- Closes the cable opening of a motor in transport and storage, until a fitter connects the robot's harness.
- Opening: a slot 54 x 20 mm with round ends, in a flat face. Its centre is the datum.
- Two M4 holes lie 18 mm either side of the centre, across the slot. They must be covered too.
- The face is 72 mm wide along the slot. Across it, the face ends 24.5 mm from the centre on one side and 27.5 mm on the other, with 0.3 mm bevels.
- The space behind the opening is free for at least 5 mm.
- Load: handling only. Dust and damp.
- One per motor, 3,000 a year.

This cover is thrown away once the harness goes in, so it is a stuck-on blank of 0.38 mm half-hard aluminium, dished in one press stroke.

Its outline is an oval, 66 x 46 mm, with a rounded tip over each screw hole. That leaves 6 mm of foil to stick down beyond the slot's ends and 3 mm beyond the holes. A plain rectangle of the same reach would cover more of the face and have corners that lift.

The middle sinks 1.5 mm into the opening. The dish stiffens the foil over the gap, and its outline is 1 mm smaller than the slot, so it also centres the piece by feel. At the near end of the face the tip stops 1.2 mm short of the bevel, so the rim lies flat all round.

The part in build123d (millimetres):

```python
"""Port seal."""

import math
from build123d import *

PORT = (54, 20)
PATCH_END, PATCH_TIP, FOIL, DISH_DEPTH = (14.5, 18.5), (17, 6), 0.38, 1.5  # place and radius of the ends and of the tips


def turn(point, angle):
    """The point (x, y), turned about the axis."""
    c, s = math.cos(math.radians(angle)), math.sin(math.radians(angle))
    return (point[0] * c - point[1] * s, point[0] * s + point[1] * c)


def level(sketch, z, down=False):
    """A sketch's face at height z, looking along +z or down."""
    face = (Pos(0, 0, z) * sketch).face()
    return face if (face.normal_at().Z < 0) == down else -face


def patch_outline(extra=0.0):
    """An oval with a tip over each screw hole of the port."""
    (x, big), (y, small) = PATCH_END, PATCH_TIP
    normal = math.degrees(math.atan2(y, -x) - math.acos((big - small) / math.hypot(x, y)))
    ends, tips = Vector(x, 0) + Vector(turn((big + extra, 0), normal)), Vector(0, y) + Vector(turn((small + extra, 0), normal))
    with BuildSketch() as plan:
        with BuildLine():
            ThreePointArc((ends.X, -ends.Y), (x + big + extra, 0), ends)
            Line(ends, tips)
            ThreePointArc(tips, (0, y + small + extra), (-tips.X, tips.Y))
            Line((-tips.X, tips.Y), (-ends.X, ends.Y))
            ThreePointArc((-ends.X, ends.Y), (-x - big - extra, 0), -ends)
            Line(-ends, -tips)
            ThreePointArc(-tips, (0, -y - small - extra), (tips.X, -tips.Y))
            Line((tips.X, -tips.Y), (ends.X, -ends.Y))
        make_face()
    return plan.sketch


def dished(plan, height):
    """A block on the plan, with a shallow dish under it that sinks into the port."""
    with BuildPart() as block:
        extrude(level(plan, 0), amount=height)
        with BuildSketch(Plane.XY.rotated((180, 0, 0))):
            SlotOverall(PORT[0] - 1, PORT[1] - 1)
        extrude(amount=DISH_DEPTH, taper=75)
        fillet(block.edges().group_by(Axis.Z)[0], 8)
    return block.part


with BuildPart() as seal:
    add(dished(patch_outline(), FOIL))
    with Locations((0, 0, FOIL)):
        add(dished(patch_outline(1), FOIL), mode=Mode.SUBTRACT)

result = seal.part
```
